Base plate of a two-finger claw on a light robot arm. The fingers swing below it, geared together.

- Datum: centreline, and the back of the hand's rear plate, which is 3 mm thick.
- Claw servo: stands on top, shaft down, 10 mm to the right and 30.3 mm forward. Case 12 mm wide, from 13.9 to 36.3 mm forward; M2 ear holes at 11.1 and 39.1 mm.
- Free finger's post: M3 screw, 10 mm to the left and 30.3 mm forward.
- Cheeks: held apart by 40 mm spacers, each with a slot 10.1 x 3.1 mm at 17.5 mm forward. The sheet's gauge is measured for each batch, and the slots are cut 0.1 mm over it.
- The fingers hold objects from about 60 mm forward.
- Load: at stall the gears load each pivot with about 10 N, level with the fingers, 7.7 mm below this part.
- Mass counts against a 20 g payload. 3,000 a year.

This plate has one exact duty: to hold the two finger pivots 20 mm apart, so that the gears mesh. The laser cuts servo window, ear holes and post hole in one setting. The screws' play still lets the pivots come 0.3 mm closer: 0.1 mm each in this plate's ear holes, in the servo's own ears and in the post hole. The gears' backlash of 0.15 mm is used up at 0.15 / (2 × tan 20°) = 0.2 mm, so the servo is pushed away from the post while its screws are tightened. 3 mm acrylic is light and fits the cheeks' slots. The gears' 10 N, 9.2 mm below its middle, bends it beside the servo window with 10 × 9.2 / 42 = 2 MPa.

The servo drops into a 23 x 12.5 mm window and hangs on its ears. Beside the window 3.85 mm remain to the edge. A 3.2 mm hole takes the post's screw.

The palm begins at the rear plate's front face and butts against it, which stops it from rocking. It ends 43.2 mm forward: 3 mm beyond the edge of the front ear hole, and well clear of the held object. The front corners have 5.5 mm radii, since they lead the arm into things.

The width is 40.2 mm, 0.2 mm over the spacers, so the cheeks clamp it. One 10 mm tab a side locates it.

CAD program (build123d, mm):

```python
"""Palm. Forward is -y."""

from build123d import *

THIN = 3
LEAD_IN = 0.8  # at the tip of each tab
NIP = 0.2  # cross plates are so much wider than the standoffs beside them, so that the screws clamp them
M2_HOLE = 2.2
M3_HOLE = 3.2
SERVO_L = 22.4
EAR_PITCH = 28
SERVO_AX = 6
SERVO_MID = SERVO_AX - SERVO_L / 2
EAR_XS = (SERVO_MID - EAR_PITCH / 2, SERVO_MID + EAR_PITCH / 2)
SERVO_WINDOW = (23, 12.5)
HAND_POST_L = 40
HAND_IN = (HAND_POST_L + NIP) / 2
PALM_TAB = (17.5, 10)
GEAR_M = 1
GEAR_TEETH = 20
FINGER_X, FINGER_AT = GEAR_M * GEAR_TEETH / 2, 30.3
PALM_FRONT, PALM_CORNER = 43.2, 5.5
SUB = Mode.SUBTRACT
SIDES = (-1, 1)  # right, left


def profile(points):
    """A face through the points; a third number rounds that corner."""
    if sum(a[0] * b[1] - b[0] * a[1] for a, b in zip(points, points[1:] + points[:1])) < 0:
        points = points[::-1]
    with BuildSketch(mode=Mode.PRIVATE) as face:
        Polygon(*[p[:2] for p in points], align=None)
        for x, y, r in (p for p in points if len(p) == 3):
            fillet(face.vertices().sort_by_distance((x, y, 0))[0], r)
    return face.sketch


def mirrored(half):
    """An outline from its half at +x."""
    return half + [(-p[0], *p[1:]) for p in half[::-1]]


def holes(d, *places):
    with Locations(*places):
        Circle(d / 2, mode=SUB)


def tab(at, angle, width, length):
    """From an edge outward."""
    half = [(0, width / 2), (length - LEAD_IN, width / 2), (length, width / 2 - LEAD_IN)]
    with Locations(Location(at, angle)):
        add(profile(half + [(x, -y) for x, y in half[::-1]]))


def side_tabs(half_width, y, width, length):
    """Of a cross plate, into the cheeks at both sides."""
    for s in SIDES:
        tab((s * half_width, y), 90 - 90 * s, width, length)


def servo_seat(at, angle):
    """Window and ear holes of a servo whose shaft lies at that place."""
    with Locations(Location(at, angle)):
        with Locations((SERVO_MID, 0)):
            Rectangle(*SERVO_WINDOW, mode=SUB)
        holes(M2_HOLE, *[(x, 0) for x in EAR_XS])


with BuildPart() as palm:
    with BuildSketch():
        add(profile(mirrored([(HAND_IN, -THIN), (HAND_IN, -PALM_FRONT, PALM_CORNER)])))
        side_tabs(HAND_IN, -PALM_TAB[0], PALM_TAB[1], THIN)
        servo_seat((-FINGER_X, -FINGER_AT), -90)
        holes(M3_HOLE, (FINGER_X, -FINGER_AT))
    extrude(amount=THIN)

result = palm.part
```
